A pot for BT40 tools has a gripper dropped into its barrel from behind. This part closes the barrel, clamps the gripper and meets the stop that ends the pot's swing. The datum is the gripper's rear face.

- The barrel's bore is 53.5 across at the datum, opening 0.6° a side, and ends 8.1 behind it. Toward the pivot it is squared out, 26 wide, to a flat 26.8 from the axis.
- The gripper offers a hub 25 across, open to 17.5 at the datum, four arms 13 wide at 45° to the pivot direction and two arms 8 wide, square to it. All six arms reach 24.4 from the axis.
- Two 3.5 × 25 screws, heads 6.6 across, pass through the 8 mm arms 20.5 from the axis. Their tips must end 22 ahead of the datum.
- A 15 mm pull stud reaches 4 behind the datum.
- The stop lies 15.1 behind the datum, 10 to 20 from the axis on the pivot side, and presses with 440 N.
- Coolant must escape on the side away from the pivot.
- 30,000 a year; up to 60 °C.

The stop's 440 N pushes this part onto the gripper, so it needs stiffness in compression rather than strong fastening. PA6-GF30, injection moulded, gives the plug, the stop wall and the screw seats in one shot.

The plug is 53.2 across, about 0.13 clear of the bore all round at its foot. Its squared side lets it in one way only, which puts the raised wall toward the pivot. That wall reaches 15.1 behind the datum and is hollow beneath, with 2.2 mm walls that thin to 1.6 on its 45° slope, clear of the stop.

Columns round the opening and both screws stand on the gripper, so clamping does not bend the 3 mm top. The screw heads sit 3 mm behind the datum, which puts the tips at 22. The opening starts at 17 mm and clears the stud by 1 mm all round.

A flat 0.7 deep opposite the pivot lets coolant out and keeps the gate's scar off the barrel.

CAD program (build123d, mm):

```python
"""Rear insert."""

from math import copysign, radians, tan
from build123d import *

DRAFT, CORE_DRAFT = 1, 0.6
SLOPE = tan(radians(DRAFT))
WALL, RIB = 3, 2.2
EDGE_R = 0.7
BLEND_R = 5
CHAMFER = 0.4
SUNK = 0.1  # the squared side lies this far outside the round
BARREL_R, LENGTH = 30, 104.5
SEAT_Z = 84
SEAT_R = 26.6
ROOT_W, ROOT_R = 26, 5  # the barrel's bore is squared out toward the pivot, which keys the insert
CARRIER_H = 12.4
INSERT_Z = SEAT_Z + CARRIER_H
INSERT_H = LENGTH - INSERT_Z
SKIRT_R, GATE_FLAT = 23.2, 0.7  # the flat keeps the gate's scar off the barrel, and lets coolant out of a level pot
OPENING_R, CREST_R, CREST_Z = 8.5, 16.5, INSERT_H + 7
TAIL_X, TAIL_W, TAIL_R = -23, 30, 7
RAMP_X, RAMP_ANGLE, RAMP_R = 5.5, 45, 10
LOCK_R, LOCK_HOLE, SPOT_D = 20.5, 4, 7.2
LOCKS = [(0, side * LOCK_R) for side in (1, -1)]
ON_BASE = (Align.CENTER, Align.CENTER, Align.MIN)


def drafted(sketch, plane, depth):
    """A flat sketch, stood on a plane and extruded with mould draft."""
    with BuildPart() as prism:
        extrude(sketch, depth, dir=(0, 0, 1))
        draft(prism.faces().filter_by(Plane.XY, reverse=True), Plane.XY, copysign(DRAFT, depth))
    return plane * prism.part


def seat_outline():
    with BuildSketch() as outline:
        Circle(SEAT_R)
        RectangleRounded(SEAT_R + SUNK, ROOT_W, ROOT_R, align=(Align.MAX, Align.CENTER))
    return outline.sketch


def crest(inset):
    """The raised wall of the rear insert or, with an inset, the hollow under it."""
    base, top, ramp = INSERT_H / 2, CREST_Z - inset, tan(radians(RAMP_ANGLE))
    with BuildSketch() as plan:
        Circle(CREST_R - inset)
        with Locations((TAIL_X / 2 + 1, 0)):
            RectangleRounded(2 - TAIL_X - 2 * inset, TAIL_W - 2 * inset, TAIL_R - inset)
        fillet(plan.vertices().filter_by_position(Axis.X, TAIL_X / 2, 0), BLEND_R + inset)
    with BuildPart() as wall:
        add(drafted(plan.sketch, Plane.XY.offset(base), CREST_Z))
        with BuildSketch(Plane.XZ) as side:
            foot = RAMP_X - inset
            Polygon((-BARREL_R, base), (foot + (INSERT_H - base) / ramp, base), (foot - (top - INSERT_H) / ramp, top), (-BARREL_R, top), align=None)
            fillet(side.vertices().group_by(Axis.Y)[-1].sort_by(Axis.X)[-1], RAMP_R - inset)
        extrude(amount=BARREL_R, both=True, mode=Mode.INTERSECT)
    return wall.part


def insert_room():
    with BuildPart() as room:
        Cone(SKIRT_R, SKIRT_R - SLOPE * INSERT_H, INSERT_H - WALL, align=ON_BASE)
        add(crest(RIB))
        Cone(OPENING_R + RIB, OPENING_R + RIB + SLOPE * CREST_Z, CREST_Z, align=ON_BASE, mode=Mode.SUBTRACT)
        with Locations(*LOCKS):
            Cone(SPOT_D / 2 + RIB, SPOT_D / 2 + RIB + SLOPE * INSERT_H, INSERT_H, align=ON_BASE, mode=Mode.SUBTRACT)
    return room.part


with BuildPart() as insert:
    extrude(seat_outline(), INSERT_H)
    split(bisect_by=Plane.YZ.offset(SEAT_R - GATE_FLAT), keep=Keep.BOTTOM)
    draft(insert.faces().filter_by(Plane.XY, reverse=True), Plane.XY, CORE_DRAFT)
    chamfer(insert.edges().group_by(Axis.Z)[-1], CHAMFER)
    add(crest(0))
    Cone(OPENING_R, OPENING_R + SLOPE * CREST_Z, CREST_Z, align=ON_BASE, mode=Mode.SUBTRACT)
    roof = [f for f in insert.faces() if f.center().Z > INSERT_H + 0.1 and f.normal_at().Z > 0.5]
    fillet([e for f in roof for e in f.edges() if sum(e in g.edges() for g in roof) == 1 and e.center().Z > INSERT_H + 0.1], EDGE_R)
    add(insert_room(), mode=Mode.SUBTRACT)
    with Locations((0, 0, WALL)), Locations(*LOCKS):
        Cone(SPOT_D / 2, SPOT_D / 2 + SLOPE * INSERT_H, INSERT_H, align=ON_BASE, mode=Mode.SUBTRACT)
        Hole(LOCK_HOLE / 2)

result = insert.part
```
